Thirty silicone suction cups need a common holder under a vacuum gripper.

- Datum: first cell of the middle row, on the face the cups bear on. Rows at y = -40, -20, 0, 20, 40 start at x = 18, 9, 0, 27, 18; six cups each, 36 mm apart.
- Cup: shoulder 12.5 mm across, stem 9.3 mm with a 5 mm bore. A bead of 10.4 mm starts 3.8 mm above the shoulder and tapers to 7.7 mm at 6.8 mm.
- Cups push in by hand, seal at -0.8 bar and hold 10 N each.
- The upper face is bonded to tape with 10 mm air holes.
- It is located by a 3.2 mm hole at (36, -40) and a 3.2 x 4.4 mm slot at (189, 20) pointing at it, both open for 4.7 mm above the bonded face.
- Room: 11 mm high, y within ±55 mm, 17 mm beyond each row's end cups.
- Cardboard dust, 5 to 40 °C. Make 1,200 a year.

Thirty undercut sockets on each of 1,200 parts call for injection moulding; ABS is stiff and bonds well to tape.

Each socket is a funnel from 10.4 mm to a 1.2 mm land of 8.8 mm, then a step out to 10.8 mm. The land squeezes the 9.3 mm stem, which seals it, and the step catches the bead by 0.8 mm a side. The land is short to keep the push low. The funnel is cored from below and the bead's room from above, meeting at the step, so the undercut needs no slides.

The plate is 9.5 mm high, but solid only in a 2 mm floor on the bonded side. Below it are pockets between 1.6 mm ribs, with 1° draft. The walls between the rows are 3.2 mm, thicker than the floor, and can leave shallow sink marks in the bonded face; the moulder must pack the part well enough for the tape to seal there. Bosses of 12.8 mm carry the cups' shoulders.

Two tapered pegs, 3 mm at the root and 4 mm high, enter the hole and slot and stop 0.7 mm short of the bottom. Their tips are chamfered 0.6 mm.

CAD program (CadQuery, mm):

```python
"""Long carrier."""

import math
import cadquery as cq

PITCH = 36
ROW_PITCH = 20
ROW_SHIFT = tuple(k * PITCH / 4 for k in (2, 1, 0, 3, 2))
LONG_COLUMNS = 6
CARRIER_H, CARRIER_END, CARRIER_PLAY, RIB, DRAFT = 9.5, 7.8, 0.3, 1.6, 1
CARRIER_FLOOR = 2
SOCKET_MOUTH, SOCKET_D, SOCKET_H, SOCKET_LAND, BEAD_ROOM_D = 10.4, 8.8, 3.5, 1.2, 10.8
BOSS_D, RING_D, RING_PIN_D = 12.8, 6.4, 2.8
BAY_WIDTH, LONG_RIB_Y, CROSS_RIB_X, RIB_R = 16.8, 3, 4, 0.8
PEG_D, PEG_H, PEG_LEAD = 3, 4, 0.6  # two pegs locate the carrier in the hole and slot before the adhesive touches
ROW_Y = [(row - (len(ROW_SHIFT) - 1) / 2) * ROW_PITCH for row in range(len(ROW_SHIFT))]


def cells(columns, first=0):
    """The middles of the suction cells, column by column."""
    return [(first + column * PITCH + shift, y) for column in range(columns) for shift, y in zip(ROW_SHIFT, ROW_Y)]


def pegs(columns, first=0):
    """A carrier's pegs, each between two cells; after half a turn they fit too, but set the carrier 20 mm off in y."""
    between = cells(columns - 1, first + PITCH / 2)
    return [between[0], between[-2]]


def carrier_outline(columns, inset=0):
    """Five staggered strips, one along each row; drawn in by the play and inset."""
    span = (columns - 1) * PITCH
    inset += CARRIER_PLAY
    sides = []
    for side, end in ((1, span + CARRIER_END - inset), (-1, inset - CARRIER_END)):
        # the longer strip of two neighbours gives way at the step between them
        steps = [math.copysign(inset, side * (after - before)) for before, after in zip(ROW_SHIFT, ROW_SHIFT[1:])]
        levels = [ROW_Y[0] - ROW_PITCH / 2 + inset]
        levels += [y + ROW_PITCH / 2 + step for y, step in zip(ROW_Y, steps)]
        levels += [ROW_Y[-1] + ROW_PITCH / 2 - inset]
        sides.append([(end + shift, y) for shift, low, high in zip(ROW_SHIFT, levels, levels[1:]) for y in (low, high)])
    right, left = sides
    return right + left[::-1]


def polygon_face(points):
    return cq.Face.makeFromWires(cq.Wire.makePolygon([cq.Vector(*p) for p in points], close=True))


def upright(edge):
    return edge.BoundingBox().zlen > 1


def placed(shape, points):
    """A copy of the shape at each point."""
    return cq.Workplane("XY").pushPoints(points).eachpoint(lambda loc: shape.moved(loc))


columns = LONG_COLUMNS

span = (columns - 1) * PITCH
slope, depth = math.tan(math.radians(DRAFT)), CARRIER_H - CARRIER_FLOOR

socket = (
    cq.Workplane("XZ")
    .polyline([
        (0, 0),
        (SOCKET_MOUTH / 2, 0),
        (SOCKET_D / 2 + SOCKET_LAND * slope, SOCKET_H - SOCKET_LAND),
        (SOCKET_D / 2, SOCKET_H),
        (BEAD_ROOM_D / 2, SOCKET_H),
        (BEAD_ROOM_D / 2 + (CARRIER_H - SOCKET_H) * slope, CARRIER_H),
        (0, CARRIER_H),
    ])
    .close()
    .revolve(360, (0, 0, 0), (0, 1, 0))
)

# the pockets between the ribs, from one socket to the next
bay_sketch = (
    cq.Sketch()
    .rect(PITCH - RIB, BAY_WIDTH)
    .push([(-PITCH / 2, 0), (PITCH / 2, 0)])
    .circle(BOSS_D / 2, mode="s")
    .reset()
    .push([(0, -LONG_RIB_Y), (0, LONG_RIB_Y)])
    .rect(PITCH, RIB, mode="s")
    .reset()
    .push([(-CROSS_RIB_X, 0), (CROSS_RIB_X, 0)])
    .rect(RIB, ROW_PITCH, mode="s")
    .reset()
    .rect(2 * CROSS_RIB_X, RING_D + 2 * RIB, mode="s")
    .circle(RING_D / 2)
    .clean()
)
bay = (
    cq.Workplane("XY")
    .placeSketch(bay_sketch)
    .extrude(depth, taper=DRAFT)
    .edges()
    .filter(
        lambda e: upright(e)
        and math.hypot(PITCH / 2 - abs(e.Center().x), e.Center().y) > BAY_WIDTH / 2 - RIB_R
        and abs(e.Center().y) > RIB_R
    )
    .fillet(RIB_R)
    .cut(cq.Solid.makeCone(RING_PIN_D / 2, RING_PIN_D / 2 + depth * slope, depth))  # the pin in the ring
)

# the two pockets beyond a row's last socket
corner_sketch = (
    cq.Sketch()
    .push([(CARRIER_END / 2 - RIB / 4, 0)])
    .rect(CARRIER_END - 1.5 * RIB, BAY_WIDTH)
    .reset()
    .circle(BOSS_D / 2, mode="s")
    .rect(PITCH, 2 * LONG_RIB_Y + RIB, mode="s")
    .clean()
)
corners = (
    cq.Workplane("XY")
    .placeSketch(corner_sketch)
    .extrude(depth, taper=DRAFT)
    .edges()
    .filter(lambda e: upright(e) and abs(e.Center().y) > BAY_WIDTH / 2 - RIB_R)
    .fillet(RIB_R)
)

# the drafted block, full size at the top
bottom = [(x, y, 0) for x, y in carrier_outline(columns, CARRIER_H * slope)]
top = [(x, y, CARRIER_H) for x, y in carrier_outline(columns)]
walls = [
    polygon_face([a, b, c, d])
    for a, b, c, d in zip(bottom, bottom[1:] + bottom[:1], top[1:] + top[:1], top)
]
block = cq.Solid.makeSolid(cq.Shell.makeShell([polygon_face(bottom), polygon_face(top)] + walls))

part = cq.Workplane(obj=block).edges().filter(upright).fillet(RIB_R)
part = part.cut(placed(socket.val(), cells(columns)))
for first, turn in ((0, 180), (span, 0)):
    turned = corners.rotate((0, 0, 0), (0, 0, 1), turn)
    part = part.cut(placed(turned.val(), cells(1, first)))
part = part.cut(placed(bay.val(), cells(columns - 1, PITCH / 2)))

peg = cq.Solid.makeCone(PEG_D / 2, PEG_D / 2 - PEG_H * slope, PEG_H)
part = part.union(placed(peg, [(x, y, CARRIER_H) for x, y in pegs(columns)]))
part = part.faces(">Z").edges().chamfer(PEG_LEAD)

result = part
```
